When our robot bends its knee, a gap opens at the front between the thigh's cover and the calf's covers. Design the piece that closes it. It is fixed to the shank, and one design should suit both legs.

Origin: knee centre; x forward, z up, shank vertical.

- Shank frame: flat front face at x 42, with two M3 threads at y ±6, z −75.
- Calf covers: their top edge falls from z −32 at x 20 to z −63 at x 50, then runs nearly level to the front. Carried up to z −55, their surface is at x 61 and y ±57. Your piece continues that surface. It leaves out the ridge on their front, about 43 mm wide and 2.5 mm proud, which ends at their top edge.
- Thigh: its knee parts fill a radius of 55.5 mm round the knee axis. Its front band begins at radius 61.2 mm and passes over your piece.

The knee moves from −15 to 135°. Expect knocks and kneeling contact, no steady load. 100 a year.

The piece has to follow the calf's surface below and slide between two thigh parts above. Printed PA12 gives both shapes without a tool, and it is painted to finish.

The upper part is a curved tongue, 54 mm wide and 2.8 mm thick, between radii 56.4 and 59.2 mm. It clears the knee parts by 0.9 mm and the thigh's band by 2 mm. It reaches 32° above the forward direction, so it slides under the band as the knee straightens and covers the gap up to about 40° of bend. Beyond that, the thigh's round knee parts show.

Below, a 2.6 mm skin continues the calf's outline and leaves a 0.5 mm seam above the calf covers. In the middle, the calf's ridge ends at this seam in a 2.5 mm step.

A 3 mm tab lies on the frame's front face with two 3.4 mm holes. A 6 mm shelf joins it to the skin. The cut along the calf covers' edge takes most of the shelf away at the tab. By itself it would leave a web only about 0.2 mm thick, which is too thin to print soundly and would break at the first knock. So a block is added after that cut, from x 42 to 52, y −11 to 11 and z −62 to −56, and the shelf reaches the frame at its full 6 mm. The block lies in the hollow of the calf's front cover. The tab hangs below the visible edge, so the calf's front cover hides both screws. The shape is symmetrical and fits either leg.

The model, in CadQuery:

```python
"""Kneecap. Slides under the thigh's band as the knee straightens; its tab is screwed to the frame under the shin."""

import math
import cadquery as cq

CLEAR = {2: 2.4, 2.5: 2.9, 3: 3.4, 4: 4.5, 5: 5.5, 6: 6.6, 8: 9, 10: 11}  # ISO 273, medium
SHANK_FRONT = 42
KNEE_R = 54
WALL = 2.6
SEAM = 0.5
GAP = 2

# Rows: z, back, front, half width, fullness (2 an ellipse, 4 boxy; front and back if they differ), x of the widest line.
SHANK_SKIN = ((-468, -44, 39, 37, 3.2, -2), (-420, -50, 38, 37, (2.6, 3.8), -2), (-385, -45, 36, 36, (2.4, 3.8), -2), (-320, -47, 37, 39, (2.3, 3.8), -2),
              (-260, -51, 42, 45, (2.2, 3.5), -2), (-200, -58, 50, 53, (2.2, 3.3), -2), (-145, -70, 53, 57, (2.3, 3.2), -2), (-90, -72, 57, 58, (2.5, 3.2), -2),
              (-55, -64, 61, 57, (2.6, 3.2), 0), (-25, -54, 58, 54, (2.7, 3.2), 0), (4, -48, 61, 50, (2.7, 3.2), 0))
SHANK_FACET = 0.06  # how much of the front is planed to a flat panel
SHANK_TOP = ((5, -17), (50, -63), (90, -66), (90, 30), (5, 30))
SHANK_TOP_R = 12  # rounds the corner at (50, -63)
FAR = 250


def ring(circle, angles):
    return [(circle / 2 * math.cos(math.radians(a)), circle / 2 * math.sin(math.radians(a))) for a in angles]


def block(x, y, z):
    return cq.Workplane("XY", origin=(x[0], y[0], z[0])).box(x[1] - x[0], y[1] - y[0], z[1] - z[0], centered=False)


def outline(z, back, front, half, n_front, n_back, mid, facet):
    """One level of a skin: two splines that meet at its widest line."""
    edges, count = [], 16
    for depth, power, planed in ((front - mid, n_front, facet), (back - mid, n_back, 0)):
        fine = []
        for k in range(401):
            t = k * math.pi / 400
            rise = math.sin(t) ** (2 / power) * (1 + planed) if 0 < k < 400 else 0
            rise /= (1 + rise ** 40) ** (1 / 40) if planed else 1
            fine.append(cq.Vector(mid + depth * rise, half * math.copysign(abs(math.cos(t)) ** (2 / power), math.cos(t)), z))
        run = [0]
        for a, b in zip(fine, fine[1:]):
            run.append(run[-1] + (b - a).Length)
        points = [fine[0]]
        for k in range(1, count):
            s = run[-1] * k / count
            i = max(j for j, r in enumerate(run) if r <= s)
            points.append(fine[i] + (fine[i + 1] - fine[i]) * ((s - run[i]) / (run[i + 1] - run[i])))
        points.append(fine[-1])
        ways = [cq.Vector(math.copysign(run[-1] / count, way * depth), 0, 0) for way in (1, -1)]
        edges.append(cq.Edge.makeSpline(points, tangents=ways, parameters=list(range(count + 1)), scale=False))
    return cq.Wire.assembleEdges(edges)


def levels(skin, inset):
    """The skin's rows at even steps, moved inward by inset, on curves that never overshoot the given rows."""
    rows = [(*r[:4], *(r[4] if isinstance(r[4], tuple) else (r[4], r[4])), r[5]) for r in skin]
    near = [(rows[max(k - 1, 0)], rows[min(k + 1, len(rows) - 1)]) for k in range(len(rows))]
    rows = [(r[0], *(r[i] + way * inset * math.hypot(1, (b[i] - a[i]) / (b[0] - a[0])) for i, way in ((1, 1), (2, -1), (3, -1))), *r[4:]) for r, (a, b) in zip(rows, near)]
    rows[0] = (rows[0][0] - inset / 4, *rows[0][1:])
    rows[-1] = (rows[-1][0] + inset / 4, *rows[-1][1:])
    steps = [math.hypot(b[0] - a[0], max(abs(v - u) for u, v in zip(a[1:4], b[1:4]))) for a, b in zip(rows, rows[1:])]
    rates = [[(v - u) / h for u, v in zip(a, b)] for a, b, h in zip(rows, rows[1:], steps)]
    slopes = [rates[0], *([2 * p * q / (p + q) if p * q > 0 else 0 for p, q in zip(a, b)] for a, b in zip(rates, rates[1:])), rates[-1]]
    count = 2 * len(rows)
    for i in range(count):
        s, k = i * sum(steps) / (count - 1), 0
        while k < len(steps) - 1 and s > steps[k]:
            s, k = s - steps[k], k + 1
        t, h = s / steps[k], steps[k]
        yield [(1 + 2 * t) * (1 - t) ** 2 * a + t * (1 - t) ** 2 * h * p + t * t * (3 - 2 * t) * b + t * t * (t - 1) * h * q
               for a, b, p, q in zip(rows[k], rows[k + 1], slopes[k], slopes[k + 1])]


def form(skin, facet, inset=0):
    """The solid inside a skin; with inset, the room inside its wall, which runs past an open end."""
    return cq.Workplane(obj=cq.Solid.makeLoft([outline(*row, facet) for row in levels(skin, inset)]))


FRAME_GRIP = 3
KNEECAP_R, KNEECAP_Z, KNEECAP_SCREWS = KNEE_R + GAP + 3.2, -75, [(6, 0), (-6, 0)]

hollow = form(SHANK_SKIN, SHANK_FACET, WALL).cut(block((SHANK_FRONT, FAR), (-11, 11), (-62, -56)))
above_covers = (
    cq.Workplane("XZ", origin=(0, FAR, 0))
    .polyline(SHANK_TOP).close()
    .offset2D(-SEAM, "intersection")
    .extrude(2 * FAR)
    .edges(cq.selectors.NearestToPointSelector((50, 0, -63)))
    .fillet(SHANK_TOP_R - SEAM)
)
knee_room = cq.Workplane("XZ").circle(KNEE_R + GAP).extrude(FAR, both=True)

inner = ring(2 * (KNEE_R + GAP + 0.4), (-8, 12, 32))
outer = ring(2 * KNEECAP_R, (-8, 12, 32))
guard = (
    cq.Workplane("XZ", origin=(0, 27, 0))
    .moveTo(*inner[0])
    .lineTo(*outer[0])
    .threePointArc(outer[1], outer[2])
    .lineTo(*inner[2])
    .threePointArc(inner[1], inner[0])
    .close()
    .extrude(54)
)
screw_holes = (
    cq.Workplane("YZ", origin=(SHANK_FRONT + FRAME_GRIP, 0, KNEECAP_Z))
    .pushPoints(KNEECAP_SCREWS)
    .circle(CLEAR[3] / 2)
    .extrude(-FRAME_GRIP)
)

cap = (
    form(SHANK_SKIN, SHANK_FACET)
    .cut(hollow)
    .intersect(above_covers)
    .cut(knee_room)
    .cut(block((0, FAR), (-FAR, FAR), (0, FAR)))
    .union(guard)
    .union(block((SHANK_FRONT, 52), (-11, 11), (-62, -56)))  # brings the shelf back to the frame, where the cut along the covers' edge took it away
    .union(block((SHANK_FRONT, SHANK_FRONT + FRAME_GRIP), (-11, 11), (KNEECAP_Z - 5, -57)))
    .cut(screw_holes)
)

result = cap
```
